- Closes the top front of a robot's torso above an open equipment bay, joins the upper corners of both side shells, and displays a name plate.
- Datum: the vertical centre axis at floor level; front is −y.
- Top plate: upper face at z = 800, with M4 threads at (±60, −74).
- Side shells: 2.5 mm skins whose edges stop at x = ±95. An M4 screw comes through each at (±103, −130, 785), square to the rounded shoulder.
- The bay's opening ends at z = 718; the torso's front face lies at y = −148 and its roof at z = 826.
- A box overhead starts at y = −82, with its lower edge at z = 827.
- Name plate: 60 x 88 x 2 mm, to be set back from the face.
- Handling loads only. Twenty a year.

This cover has to continue a rounded shoulder and also hold feet, a recess and two screw seats. Printing in PA12 powder makes that one painted piece without a tool.

The skin is 2.5 mm thick and spans x = ±94, which leaves a 1 mm seam to each shell. Its rear edge lies at y = −66, hidden 16 mm under the box.

Two hollow feet stand on the top plate. Each has a 6 mm floor under the head of an M4 screw, driven from above before the box goes on.

Beside each seam a tab reaches behind the shell. It lies 2.7 mm under the outer surface, so the 2.5 mm skin fits over it, and a heat-set M4 insert gives the nylon a lasting thread.

The name plate's notch is 66 mm wide, 3 mm more on each side than the plate, with its floor 34 mm behind the face.

CAD program (CadQuery, mm):

```python
"""Brow."""

import math
import cadquery as cq

COVER_T = 2.5
TORSO_FRONT = -148
TORSO_REAR = 225
TORSO_TOP = 826
CHEEK_X, CHEEK_ANGLE, BACK_X, BACK_ANGLE, TORSO_CORNER_R = 60, 15, 90, 5, 28
TORSO_SIDE = (203, 221, 222)
TORSO_SHOULDER = [(662, 0, 0, 0), (680, 0, 0.4, 0), (698, 0, 1.6, 0), (716, 0, 3.6, 0), (734, 0, 6.4, 0), (752, 1, 10, 1), (769, 3.5, 14, 4),
                  (785, 7, 19, 9), (799, 12, 24, 15), (811, 19, 30, 23), (820, 28, 38, 33), (826, 39, 48, 44), (829, 52, 61, 57)]
ROOF_DRAFT = 1.5
BAY_X, BAY_TOP, SEAM = 95, 718, 1  # the brow is a piece of its own, with a seam to each side shell
NOTCH_W = 66
NOTCH_Y = -114
BROW_SCREW_AT = (103, 785)
BROW_TAB = (40, 18, 12)
BROW_END = -66
BROW_FEET = [(-60, -74), (60, -74)]
TOP_PLATE_Z = 796
TOP_PLATE_T = 4
PAN_Z = TOP_PLATE_Z + TOP_PLATE_T
CLEAR = {3: 3.4, 4: 4.5, 5: 5.5, 6: 6.6}
INSERT, INSERT_DEPTH = (5, 6), COVER_T + 0.2  # heat-set insert M4, and its face under the torso's skin
SIDES = (-1, 1)


def sin(a):
    return math.sin(math.radians(a))


def cos(a):
    return math.cos(math.radians(a))


def tan(a):
    return math.tan(math.radians(a))


def cheek_y(x):
    return TORSO_FRONT + (x - CHEEK_X) * tan(CHEEK_ANGLE)


def back_y(x):
    return TORSO_REAR - (x - BACK_X) * tan(BACK_ANGLE)


def torso_section(z, front, side, rear, thin):
    """The torso's plan at one height. The shoulders draw in more at the rear than beside the cheeks."""
    x0, x1, x2 = (x - thin - (side - thin) * share for x, share in zip(TORSO_SIDE, (0.55, 0.9, 1.1)))
    y0, y2 = cheek_y(x0) + front, back_y(x2) - rear
    section = (
        cq.Workplane("XY", origin=(0, 0, z))
        .moveTo(-CHEEK_X, TORSO_FRONT + front)
        .lineTo(CHEEK_X, TORSO_FRONT + front)
        .lineTo(x0, y0)
        .threePointArc((x1, 90), (x2, y2))
        .lineTo(BACK_X, TORSO_REAR - rear)
        .lineTo(-BACK_X, TORSO_REAR - rear)
        .lineTo(-x2, y2)
        .threePointArc((-x1, 90), (-x0, y0))
        .close()
        .val()
    )
    return section.fillet2D(TORSO_CORNER_R - thin, [v for v in section.Vertices() if abs(v.X) > BAY_X])


def torso_sections(rows, wall):
    """A section for each row, moved inward by wall square to the skin."""
    sections = []
    for k, row in enumerate(rows):
        a, b = rows[max(k - 1, 0)], rows[min(k + 1, len(rows) - 1)]
        leans = [math.atan2(b[i] - a[i], b[0] - a[0]) * any(row[1:]) for i in (1, 2, 3)]
        lean = max(sum(leans) / 3, 0)
        drop = wall * math.sin(lean)
        insets = [v + (wall - drop * math.sin(t)) / math.cos(t) for v, t in zip(row[1:], leans)]
        sections.append(torso_section(row[0] - drop, *insets, wall * math.cos(lean)))
    return sections


def torso_shoulder(wall):
    """The outer body of the torso's shoulders, or with wall their room."""
    top, far = TORSO_TOP - wall, 300
    eave = top - (far - BACK_X) * tan(ROOF_DRAFT)
    above = (
        cq.Workplane("XZ")
        .polyline([(-far, eave), (-BACK_X, top), (BACK_X, top), (far, eave), (far, top + 20), (-far, top + 20)])
        .close()
        .extrude(far, both=True)
    )
    return cq.Workplane(obj=cq.Solid.makeLoft(torso_sections(TORSO_SHOULDER, wall))).cut(above)


def skin_between(x0, x1, y0, y1, z0):
    """The part of the torso's skin that lies in this box."""
    room = cq.Workplane("XY", origin=(x0, y0, z0)).box(x1 - x0, y1 - y0, TORSO_TOP + 10 - z0, centered=False)
    return torso_shoulder(0).intersect(room).cut(torso_shoulder(COVER_T))


def brow_seat(side, depth):
    """Where a screw holds a shell's upper corner to the brow, depth under the skin, looking outward."""
    x, z = BROW_SCREW_AT
    k = [row[0] for row in TORSO_SHOULDER].index(z)
    below, row, above = TORSO_SHOULDER[k - 1:k + 2]
    normal = cq.Vector(side * tan(CHEEK_ANGLE), -1, (above[1] - below[1]) / (above[0] - below[0])).normalized()
    origin = cq.Vector(side * x, cheek_y(x) + row[1], z) - normal * depth
    return cq.Plane(origin=origin, xDir=(cos(CHEEK_ANGLE), side * sin(CHEEK_ANGLE), 0), normal=normal)


def add_feet(body, points):
    """Hollow feet from a top cover down to the top plate; each takes an M4 screw."""
    base = cq.Workplane("XY", origin=(0, 0, PAN_Z))
    posts = base.pushPoints(points).circle(7).extrude(TORSO_TOP - 1 - PAN_Z)
    holes = base.pushPoints(points).circle(CLEAR[4] / 2).extrude(7)
    heads = base.workplane(offset=6).pushPoints(points).circle(9 / 2).extrude(30)
    return body.union(posts).cut(holes).cut(heads)


def notch_wall(back):
    """The side wall of the brow's notch: from the middle of the skin back to the notch's floor."""
    skin = [(TORSO_FRONT + front + COVER_T / 2, z - (front > 15)) for z, front, _, _ in TORSO_SHOULDER if BAY_TOP < z < TORSO_TOP]
    return (
        cq.Workplane("YZ")
        .polyline([(back, BAY_TOP), (back, TORSO_TOP - COVER_T), *skin[::-1], (skin[0][0], BAY_TOP)])
        .close()
    )


x = BAY_X - SEAM
brow = skin_between(-x, x, -300, BROW_END, BAY_TOP)
brow = brow.union(notch_wall(NOTCH_Y + COVER_T).extrude(NOTCH_W / 2 + COVER_T, both=True))
brow = brow.cut(cq.Workplane("XY", origin=(0, NOTCH_Y - 50, BAY_TOP)).box(NOTCH_W, 100, 200, centered=(True, True, False)))
brow = add_feet(brow, BROW_FEET)

length, height, depth = BROW_TAB
for s in SIDES:  # tabs behind the shells' edges
    seat = cq.Workplane(brow_seat(s, INSERT_DEPTH))
    tab = seat.pushPoints([(-s * (length - height) / 2, 0)]).rect(length, height).extrude(-(depth - INSERT_DEPTH))
    pad = seat.pushPoints([(-s * (length - height), 0)]).rect(height, height).extrude(1.5)
    bore = seat.circle(INSERT[0] / 2).extrude(-depth)
    brow = brow.union(tab).union(pad).cut(bore)

result = brow
```
